In a robot's wrist drive a toothed belt takes the motor's motion to a reducer at 1:1. The same pulley is wanted at both ends.

1. Belt: HTD, 5 mm pitch, 550 mm long, 9 mm wide. Shaft centres are 225 mm apart, with about 2 mm of adjustment.
2. Both shafts are 8 mm, with a flat 0.5 mm deep. The motor's offers 10 mm of length, the reducer's 12.
3. A cover leaves 14 mm of axial room.
4. Torque 0.64 N m at peak, in both directions; speed up to 6,300 rpm, with quick reversals.
5. The belt must not run off either way.
6. Closed, dry room. Two per robot, 6,000 a year.

Belt length and centres fix the teeth: 550 - 2 × 225 leaves 100 mm, or 20 teeth of 5 mm. The peak belt pull is 0.64 / 0.0159 = 40 N, so strength is no issue. Low inertia is, with all those reversals, and that points to aluminium: 6061-T6, turned, with the grooves milled.

The pulley is 12 mm wide. One flange of 35 mm diameter and 1.2 mm thickness leaves 10.8 mm for the 9 mm belt. A second flange isn't needed: the two pulleys are mounted facing opposite ways, so each guards one edge of the belt.

An M3 set screw at mid-width bears on the shaft's flat. Its hole comes out in the floor of a groove, so no tooth is lost. The outer part is opened to 3.4 mm, and the inner 7 mm is threaded.

The part in build123d (millimetres):

```python
"""J5 pulley."""

import math
from collections import namedtuple
from itertools import groupby
from build123d import *

Facing = namedtuple("Facing", "name way floor top corners")
Pocket = namedtuple("Pocket", "name way floor top corners")
Bore = namedtuple("Bore", "name way floor top d at lead", defaults=((0, 0), 0))
Slot = namedtuple("Slot", "name way floor top d ends")
Spigot = namedtuple("Spigot", "name way floor top d outer")
Holes = namedtuple("Holes", "name way level points d depth kind", defaults=("through",))  # kind: through, tapped, tapped through, spotface, reamed, bored, blind
Pulley = namedtuple("Pulley", "pitch line deep root tip flank count width bore keyed", defaults=(False,))


def oblong(u0, u1, v0, v1, r=0):
    return [(u0, v0, r), (u1, v0, r), (u1, v1, r), (u0, v1, r)]


LEAD = 0.5
KEY_WAY = 1.4
KEY_WAY_W = 3
PITCH = {3: 0.5, 4: 0.7, 5: 0.8, 6: 1, 8: 1.25, 10: 1.5, 16: 2}
CLEAR = {3: 3.4, 4: 4.5, 5: 5.5, 6: 6.6, 8: 9, 10: 11, 16: 18}
HTD_5M = (5, 0.57, 2.16, 1.56, 0.48, 7)
J5_PULLEY = Pulley(*HTD_5M, 20, 12, 8)
WAYS = {"+X": Vector(1, 0, 0), "-X": Vector(-1, 0, 0), "+Y": Vector(0, 1, 0), "-Y": Vector(0, -1, 0), "+Z": Vector(0, 0, 1), "-Z": Vector(0, 0, -1)}
CUT = Mode.SUBTRACT


def point(way, level, at=(0, 0)):
    return Vector(*{"X": (level, at[0], at[1]), "Y": (at[0], level, at[1]), "Z": (at[0], at[1], level)}[way[-1]])


def across(axis, level):
    return Plane({"X": Plane.YZ, "Y": Plane.XZ, "Z": Plane.XY}[axis[-1]].location).offset(-level if axis[-1] == "Y" else level)


def seat(way, level, at=(0, 0), turn=0):
    """The place of a round piece whose +z looks that way."""
    return Plane(point(way, level, at), WAYS["+Y" if way[-1] == "X" else "+X"], WAYS[way]).location * Rot(0, 0, turn)


def circles(corners):
    """The circles that round the corners (u, v, radius) of an anticlockwise polygon; a hollow corner's radius is negative."""
    out = []
    for a, b, c in zip([corners[-1], *corners], corners, [*corners[1:], corners[0]]):
        come, go = (Vector(*b[:2]) - Vector(*a[:2])).normalized(), (Vector(*c[:2]) - Vector(*b[:2])).normalized()
        r = math.copysign(b[2] if len(b) > 2 else 0, come.cross(go).Z)
        middle = Vector(*b[:2]) + Vector(-come.Y - go.Y, come.X + go.X) * (r / (1 + come.dot(go)))
        out.append((middle.X, middle.Y, r))
    return out


def tangents(wheels):
    """The straight runs of a string laid anticlockwise round circles (u, v, radius): start, end and heading of each."""
    runs = []
    for (u, v, r), (p, q, s) in zip(wheels, [*wheels[1:], wheels[0]]):
        t = math.atan2(q - v, p - u) - math.asin((s - r) / math.hypot(p - u, q - v))
        runs.append((Vector(u + r * math.sin(t), v - r * math.cos(t)), Vector(p + s * math.sin(t), q - s * math.cos(t)), Vector(math.cos(t), math.sin(t))))
    return runs


def wrap(wheels):
    """The face inside that string."""
    runs, edges = tangents(wheels), []
    for (a, b, heading), (c, *_) in zip(runs, [*runs[1:], runs[0]]):
        edges += [Edge.make_line(a, b)] + ([Edge.make_tangent_arc(b, heading, c)] if (c - b).length > 1e-6 else [])
    return Face(Wire(edges))


def shape(corners):
    return wrap(circles(corners))


def prism(axis, face, start, end, mode=Mode.ADD):
    extrude(across(axis, start) * face, amount=end - start, dir=WAYS["+" + axis[-1]], mode=mode)


def rods(axis, points, d, start, end, mode=Mode.ADD):
    with BuildSketch() as discs:
        with Locations(*points):
            Circle(d / 2)
    prism(axis, discs.sketch, start, end, mode)


def disc(d, start, end, mode=Mode.ADD):
    rods("Z", [(0, 0)], d, start, end, mode)


def turned(profile, place=Location(), mode=Mode.ADD):
    """Revolves corners (diameter, z, and a radius if rounded) about the z axis of a place."""
    revolve(place * (Plane.XZ * shape([(d / 2, *rest) for d, *rest in profile])), Axis.Z.located(place), mode=mode)


def pitch_of(holes):
    return {"grease": 1, "gland": 1.5}.get(holes.name.split()[0]) or PITCH[holes.d]


def core_of(holes):
    """The drill that goes before the tap or reamer."""
    return holes.d - 0.2 if holes.kind == "reamed" else math.ceil(10 * (holes.d - pitch_of(holes)) - 0.1) / 10


def drill_point(d):
    """Carbide drills have a 140 degree point; those over 25 mm are flat."""
    return d / 2 * math.tan(math.radians(20)) * (d <= 25)


def drilled_depth(holes):
    return holes.depth + {"tapped": 2 * pitch_of(holes) if holes.kind == "tapped" else 0, "reamed": 1}.get(holes.kind, 0)


def swept_by(cut):
    """The solids that one machining feature takes away."""
    with BuildPart() as tool:
        if isinstance(cut, (Facing, Pocket)):
            prism(cut.way, shape(cut.corners), cut.floor, cut.top)
        elif isinstance(cut, Slot):
            prism(cut.way, wrap([(*at, cut.d / 2) for at in cut.ends]), cut.floor, cut.top)
        elif isinstance(cut, Bore):
            deep = abs(cut.top - cut.floor)
            mouth = [(cut.d, deep - cut.lead), (cut.d + 2 * cut.lead, deep)] if cut.lead else [(cut.d, deep)]
            turned([(0, 0), (cut.d, 0), *mouth, (0, deep)], seat(cut.way, cut.floor, cut.at))
        elif isinstance(cut, Spigot):
            high = abs(cut.top - cut.floor)
            turned([(cut.d, 0), (cut.outer, 0), (cut.outer, high), (cut.d - 2 * LEAD, high), (cut.d, high - LEAD)], seat(cut.way, cut.floor))
        elif cut.kind in ("tapped", "reamed"):
            core, deep = core_of(cut), drilled_depth(cut)
            turned([(0, -deep - drill_point(core)), (core, -deep), (core, -cut.depth), (cut.d, -cut.depth), (cut.d, 0), (0, 0)])
        elif cut.kind == "blind":
            turned([(0, -cut.depth - cut.d / 2 / math.tan(math.radians(59))), (cut.d, -cut.depth), (cut.d, 0), (0, 0)])  # a twist drill's point
        else:
            disc(cut.d, -cut.depth, 0)
    return [place * tool.part for place in places(cut)] if isinstance(cut, Holes) else [tool.part]


def machine(*cuts, place=Location()):
    """Takes the machined faces, seats and holes out of the part, one side at a time."""
    for _, side in groupby(cuts, lambda cut: cut.way):
        add([place * tool for cut in side for tool in swept_by(cut)], mode=CUT)


def places(holes, lift=0):
    """The places of the screws in a set of holes, their heads lifted by what they clamp."""
    return [seat(holes.way, holes.level, at) * Pos(0, 0, lift) for at in holes.points]


def involute(teeth, steps=2):
    """Radius and half angle of a 20 degree involute tooth, from root to tip."""
    module, count, _, _, shift, backlash = teeth
    pitch, lean = module * count / 2, math.radians(20)
    base, root, tip = pitch * math.cos(lean), pitch + module * (shift - 1.25), pitch + module * (shift + 1)
    at_base = (math.pi / 2 + 2 * shift * math.tan(lean) - backlash) / count + math.tan(lean) - lean
    radii = [max(base, root) + (tip - max(base, root)) * k / steps for k in range(steps + 1)]
    return [(root, at_base)] * (root < base) + [(r, at_base - math.tan(math.acos(base / r)) + math.acos(base / r)) for r in radii]


def cut_teeth(teeth):
    """Cuts spur teeth into the blank, one tooth on +x."""
    side, edges = involute(teeth), []
    polar = lambda r, t: Vector(r * math.cos(t), r * math.sin(t))
    for k in range(teeth.count):
        t, step = k * math.tau / teeth.count, math.tau / teeth.count
        up, down = [polar(r, t - a) for r, a in side], [polar(r, t + a) for r, a in side]
        edges += [Edge.make_line(*p[:2]) for p in (up, down) if len(p) > 3] + [Edge.make_three_point_arc(*p[-3:]) for p in (up, down)]
        edges += [Edge.make_line(up[-1], polar(side[-1][0] + 0.3, t)), Edge.make_line(polar(side[-1][0] + 0.3, t), down[-1]), Edge.make_line(down[0], polar(side[0][0], t + step - side[0][1]))]
    prism("Z", Face(Wire.make_circle(side[-1][0] + 1), [Wire(edges)]), teeth.start, teeth.end, CUT)


Round = namedtuple("Round", "outside inside cuts teeth", defaults=((), (), None))


def bore(*steps):
    """An inside from steps (diameter, from, to), with a lead-in at both mouths."""
    line = [(d, z) for d, start, end in steps for z in (start, end)]
    (first, start), (last, end) = line[0], line[-1]
    return [(first + 2 * LEAD, start), (first, start + LEAD), *line[1:-1], (last, end - LEAD), (last + 2 * LEAD, end)]


def lathe_piece(form):
    with BuildPart() as piece:
        turned([*form.outside, *(form.inside or [(0, form.outside[0][1]), (0, form.outside[-1][1])])[::-1]])
        machine(*form.cuts)
        if form.teeth:
            cut_teeth(form.teeth)
    return piece.part


def pulley_d(pulley):
    return pulley.pitch * pulley.count / math.pi - 2 * pulley.line


def keyway(d, length):
    prism("Z", shape(oblong(0, d / 2 + KEY_WAY, -KEY_WAY_W / 2, KEY_WAY_W / 2)), 0, length, CUT)


PULLEY_FLANGE_T = 1.2


def pulley_form(pulley):
    """One flange each: the two pulleys of a belt face opposite ways. The set screw bears on the shaft's flat or key."""
    rim, at = pulley_d(pulley) / 2, [(0, pulley.width / 2)]
    thread = min(rim, pulley.bore / 2 + 7)
    holes = [Holes("key way in", "+X", rim, at, CLEAR[3], rim - thread, "spotface")] * (rim > thread) + [Holes("set screw thread", "+X", thread, at, 3, thread - pulley.bore / 2 + 0.5, "tapped through")]
    return Round([(math.ceil(2 * rim + 4), 0), (math.ceil(2 * rim + 4), PULLEY_FLANGE_T), (2 * rim, PULLEY_FLANGE_T), (2 * rim, pulley.width)], bore((pulley.bore, 0, pulley.width)), holes)


def first_groove(pulley):
    """The set screw's hole comes out in a groove that is as wide as it, or else through one tooth."""
    return 180 / pulley.count * (2 * pulley.root < 3)


def groove(pulley):
    """The circles of the groove on +x: a tip, the root and the other tip. Its flanks are their tangents."""
    rim, flank = pulley_d(pulley) / 2, math.radians(pulley.flank)
    root, tip = rim - pulley.deep + pulley.root, rim - pulley.tip
    turn = flank + math.asin((pulley.root + pulley.tip - root * math.sin(flank)) / tip)
    return [(tip * math.cos(turn), -tip * math.sin(turn), pulley.tip), (root, 0, -pulley.root), (tip * math.cos(turn), tip * math.sin(turn), pulley.tip)]


pulley = J5_PULLEY

form, turns = pulley_form(pulley), [first_groove(pulley) + 360 * k / pulley.count for k in range(pulley.count)]
flange, teeth = form.outside[0][0], wrap([(*tuple(Vector(u, v).rotate(Axis.Z, turn))[:2], r) for turn in turns for u, v, r in groove(pulley)])
with BuildPart() as wheel:
    add(lathe_piece(form._replace(outside=[(flange, 0), (flange, pulley.width)])))
    prism("Z", Face(Wire.make_circle(flange), [teeth.outer_wire()]), PULLEY_FLANGE_T, pulley.width, CUT)
    if pulley.keyed:
        keyway(pulley.bore, pulley.width)

result = wheel.part
```
